Our silicon crystal furnace needs a foundation plate. It covers the flat, cooled chamber floor, 1,200 mm across, and may be up to 120 mm high. Heights are from that floor.

- A felt disc, 990 mm across and 100 mm thick, lies at 30 mm.
- A felt jacket, 1,100 mm outside and 992 mm inside, stands at 100 mm. Its 1,070 mm spigot reaches 15 mm lower.
- Six tubes have 109 mm spigots, 30 mm long, under 120 mm shoulders. They stand at radius 335 mm (0 and 180 degrees), 310 mm (90 and 270) and 350 mm (45 and 225).
- A central sleeve has a 159 mm spigot, 30 mm long, under a 170 mm shoulder.

The plate carries about 370 kg, plus 250 kg of silicon after a spill. It works in argon and silicon monoxide at 20 mbar and must not contaminate the silicon. It is hoisted on M12 eye bolts. We need 100 a year.

Nearly every face is round about one axis, so I turn the plate on a vertical lathe and then bore, mill and tap it. Graphite can be purified and vacuum-baked, which keeps it from spoiling the silicon.

A recess 992 mm across and 70 mm deep takes the felt disc and leaves the 30 mm floor that the tube shoulders need. The chamber floor backs it, so the load mostly presses on it and hardly bends it. The recess also removes 0.77 m² x 70 mm = 54 litres, about half the plate's weight.

The six holes are 110 mm and the centre hole 160 mm, 1 mm over their spigots. For the jacket there is a step 1,072 mm across and 16 mm deep. That leaves 1 mm under the spigot, so the jacket stands on its outer shoulder.

Three blind M12 threads, 24 mm deep, sit in this step at 515 mm radius. The jacket covers them in use.

In a plain step, a standard M12 eye bolt (DIN 580) does not seat. Its eye is 54 mm across and reaches 25 mm from the thread's axis at the height of the step's rim, but the wall is only 536 - 515 = 21 mm away, so the eye strikes it about 7 mm too early. So I mill a pocket 58 mm across and 16 mm deep round each thread, which clears the eye by 2 mm; it ends at 544 mm radius, still under the jacket's 550 mm.

The model, in OpenSCAD:

```openscad
// Base.

$fn = 360;

BASE_D = 1200;
BASE_H = 100;
PLAY = 1;  // in height, under the jacket's spigot
LOOSE = 2;  // on the diameter, round the jacket's spigot
EYES = 3;  // threads for eye bolts
EYE_D = 12;
EYE_P = 1.75;
EYE_L = 24;
EYE_POCKET_D = 58;  // clears the bolt's eye, 54 across, in the step's wall
BASE_EYE_R = 515;
JACKET_BORE = 992;  // the recess for the felt disc is as wide
JACKET_FOOT_D = 1070;  // spigot that centres the jacket in the base
JACKET_SINK = 15;
BASE_FLOOR = 30;
HEATER_POST_R = 335;  // tubes at 0 and 180 degrees
DISC_POST_R = 310;
EXHAUST_R = 350;
HEATER_ANGLES = [0, 180];
DISC_ANGLES = [90, 270];
EXHAUST_ANGLES = [45, 225];
PORT_D = 110;
GUARD_SEAT = 160;
RUN_OUT = 3;  // pitches of core hole under a blind thread
eps = 0.01;

function on_circle(radius, angles) = [for (a = angles) radius * [cos(a), sin(a)]];

ELECTRODES = concat(on_circle(HEATER_POST_R, HEATER_ANGLES), on_circle(DISC_POST_R, DISC_ANGLES));
EXHAUSTS = on_circle(EXHAUST_R, EXHAUST_ANGLES);
PORTS = concat(ELECTRODES, EXHAUSTS);

// A hole of diameter d that goes down from the height top.
module hole(d, top, depth) {
    translate([0, 0, top - depth])
        cylinder(d = d, h = depth + eps);
}

// Blind threads for eye bolts, each with a pocket for the eye.
module eye_holes(radius, height) {
    for (i = [0 : EYES - 1])
        rotate([0, 0, i * 360 / EYES])
            translate([radius, 0, 0]) {
                hole(EYE_POCKET_D, BASE_H, BASE_H - height);
                hole(EYE_D, height, EYE_L);
                hole(EYE_D - EYE_P, height, EYE_L + RUN_OUT * EYE_P);
            }
}

module base() {
    difference() {
        cylinder(d = BASE_D, h = BASE_H);
        hole(JACKET_FOOT_D + LOOSE, BASE_H, JACKET_SINK + PLAY);
        hole(JACKET_BORE, BASE_H, BASE_H - BASE_FLOOR);
        hole(GUARD_SEAT, BASE_H, BASE_H + eps);
        for (p = PORTS)
            translate(p)
                hole(PORT_D, BASE_H, BASE_H + eps);
        eye_holes(BASE_EYE_R, BASE_H - JACKET_SINK - PLAY);
    }
}

base();
```
